Distances in mm inboard from the wheel's inner face, about the axle.
- Job: joins a robot's wheel to its gearmotor shaft and sets the wheel's distance from the gearbox.
- Shaft: 12 diameter, with a 15 diameter shoulder at 28 and its end at 7. Key 4 wide, top 7.5 from the axis, from 9 to 25. M4 thread in the end, 12 deep.
- End washer for that thread: 18 across, 3 thick.
- Wheel: 32 bore; six M4 bolts on a 44 circle, at 30° and every 60°; a 6 dowel at 0° on the same circle stands out 3.
- Beyond 24, stay within 30 diameter, clear of screw heads.
- Torque 1.6 N·m, 4 N·m for an instant in an emergency stop. Wheel load 90 N.
- 200 a year.

The wheel's position must not depend on a grub screw's grip. So the hub reaches to the shoulder at 28 mm, and the end screw pulls it there through the washer. The washer sits in a recess 3 mm deep, flush with a 4 mm pilot of 31.9 mm that centres the wheel.

Nearly everything is round, so I turn it from 6061-T6 bar, drill the bolt circle and broach a 4 mm keyway. The flange is 54 × 5 mm. The boss is 25 mm across and steps down to a 19 mm collar near the gearbox.

The key bears over about 12 × 1.5 mm. At 4 N·m that is 4,000 / 6.75 / 18 = 33 N/mm², safe for aluminium. An M5 set screw opposite the key takes up the bore's play. The dowel gets a loose 6.3 mm hole, as the pilot already centres.

The part in FreeCAD (millimetres):

```python
"""Hub. The wheel's inner face meets z = 0, and inboard, toward the gearbox, is -z. The key drives it, and the shaft's end screw clamps its collar on the shaft's shoulder; the set screw takes up the bore's play."""

import FreeCAD as App
import Part
from FreeCAD import Vector
from math import cos, radians, sin

CLEAR = {2: 2.4, 3: 3.4, 4: 4.5, 5: 5.5}
WHEEL_BOLTS, WHEEL_BOLT_CIRCLE, WHEEL_BOLT_START = 6, 44, 30
HUB_DOWEL_D = 6.3
DOWEL_AT = (WHEEL_BOLT_CIRCLE / 2, 0)  # the wheel's dowel, on the bolt circle at 0°
HUB_FLANGE_D, HUB_FLANGE, HUB_BOSS_D, HUB_BOSS = 54, 5, 25, 19
HUB_COLLAR_D, HUB_COLLAR = 19, 4
HUB_L = HUB_FLANGE + HUB_BOSS + HUB_COLLAR
END_WASHER = 3
END_SEAT_D = 18.5
HUB_PILOT_D, HUB_PILOT = 31.9, 4
HUB_SCREW_AT = 16
KEYWAY_TO = 7.8  # DIN 6885
LEAD_IN, SEAT_LEAD_IN = 0.5, 0.3
SHAFT_D = 12
KEY_W = 4
X = Vector(1, 0, 0)
Z = Vector(0, 0, 1)


def ring(diameter, count, start):
    return [(diameter / 2 * cos(radians(a)), diameter / 2 * sin(radians(a))) for a in (start + k * 360 / count for k in range(count))]


def hole(x, y, diameter):
    return Part.makeCylinder(diameter / 2, 2 * HUB_L, Vector(x, y, -HUB_L), Z)


WHEEL_HOLES = ring(WHEEL_BOLT_CIRCLE, WHEEL_BOLTS, WHEEL_BOLT_START)

# half section as (radius, z), from the collar's end up to the pilot and back down the bore
section = [
    (SHAFT_D / 2 + SEAT_LEAD_IN, -HUB_L),
    (HUB_COLLAR_D / 2, -HUB_L),
    (HUB_COLLAR_D / 2, -HUB_FLANGE - HUB_BOSS),
    (HUB_BOSS_D / 2 - LEAD_IN, -HUB_FLANGE - HUB_BOSS),
    (HUB_BOSS_D / 2, -HUB_FLANGE - HUB_BOSS + LEAD_IN),
    (HUB_BOSS_D / 2, -HUB_FLANGE),
    (HUB_FLANGE_D / 2, -HUB_FLANGE),
    (HUB_FLANGE_D / 2, 0),
    (HUB_PILOT_D / 2, 0),
    (HUB_PILOT_D / 2, HUB_PILOT - LEAD_IN),
    (HUB_PILOT_D / 2 - LEAD_IN, HUB_PILOT),
    (END_SEAT_D / 2, HUB_PILOT),
    (END_SEAT_D / 2, HUB_PILOT - END_WASHER),
    (SHAFT_D / 2, HUB_PILOT - END_WASHER),
    (SHAFT_D / 2, -HUB_L + SEAT_LEAD_IN),
]
points = [Vector(r, 0, z) for r, z in section]
hub = Part.Face(Part.makePolygon(points + points[:1])).revolve(Vector(0, 0, 0), Z, 360)

hub = hub.cut(Part.makeBox(KEYWAY_TO, KEY_W, 2 * HUB_L, Vector(0, -KEY_W / 2, -HUB_L)))
for x, y in WHEEL_HOLES:
    hub = hub.cut(hole(x, y, CLEAR[4]))
hub = hub.cut(hole(*DOWEL_AT, HUB_DOWEL_D))
hub = hub.cut(Part.makeCylinder(5 / 2, HUB_BOSS_D, Vector(0, 0, -HUB_SCREW_AT), -X))

result = hub
Part.show(result)
```
